- Shuts a small spring contact and takes the spring's push of about 1 N. Heights are from the rim of the cup that holds the spring.
- Cup: 4.8 mm outside at its rim, tapering slightly downward.
- On the rim lies a contact plate, 4.8 mm across and 0.3 thick. Its tail, 1.6 mm wide, runs out sideways to 7 mm from the axis and must stay free for a soldered wire.
- The closed contact sits in a round recess in an insulating block: 6.9 mm across at its mouth, narrowing by 1° a side. Its roof is at +1.1 and its mouth at -1.65, closed by a foil washer with a 5 mm hole.
- The contact is handled as a unit before it goes into the block.
- Up to 125 °C, in silicone gel. 10,000 a year.

The cap has to hold cup, plate and spring together on the bench, so it slips over the cup and is glued there. Its bore is 4.95 mm, which leaves a thin gap for the glue, and its skirt reaches 1.2 mm down the cup.

A notch 1.8 mm wide runs the full height of the skirt on one side. The plate's tail passes through it, and the cap drops straight on from above.

The roof is 0.8 mm thick. With the plate's 0.3 mm it comes to +1.1, so it bears on the recess's roof, and the block takes the spring's push. The outside is 6.6 mm, slightly drafted to enter the tapering recess. That is wider than the washer's 5 mm hole, so the contact can't drop out of the block.

It is moulded in glass-filled PBT, with walls just over 0.8 mm.

The part in build123d (millimetres):

```python
"""Contact cap."""

from build123d import *

DRAFT = 0.5
CUP_D = 4.8
THIN = 0.8
SLIP = 0.15
CAP_D = 6.6
CAP_SKIRT = 1.2
TAIL_W = 1.6
LEAF_T = 0.3
FROM_LEFT = (Align.MIN, Align.CENTER)


def level(z):
    return Plane.XY.offset(z)


def make_cap_hollow():
    """Slips over the cup's rim; the notch lets the contact plate's tail out."""
    with BuildPart() as hollow:
        with BuildSketch(level(-CAP_SKIRT)):
            Circle((CUP_D + SLIP) / 2)
            Rectangle(CAP_D, TAIL_W + 0.2, align=FROM_LEFT)
        extrude(amount=CAP_SKIRT + LEAF_T)
    return hollow.part


with BuildPart() as cap:
    with BuildSketch(level(-CAP_SKIRT)):
        Circle(CAP_D / 2)
    extrude(amount=CAP_SKIRT + LEAF_T + THIN, taper=DRAFT)
    add(make_cap_hollow(), mode=Mode.SUBTRACT)

result = cap.part
```
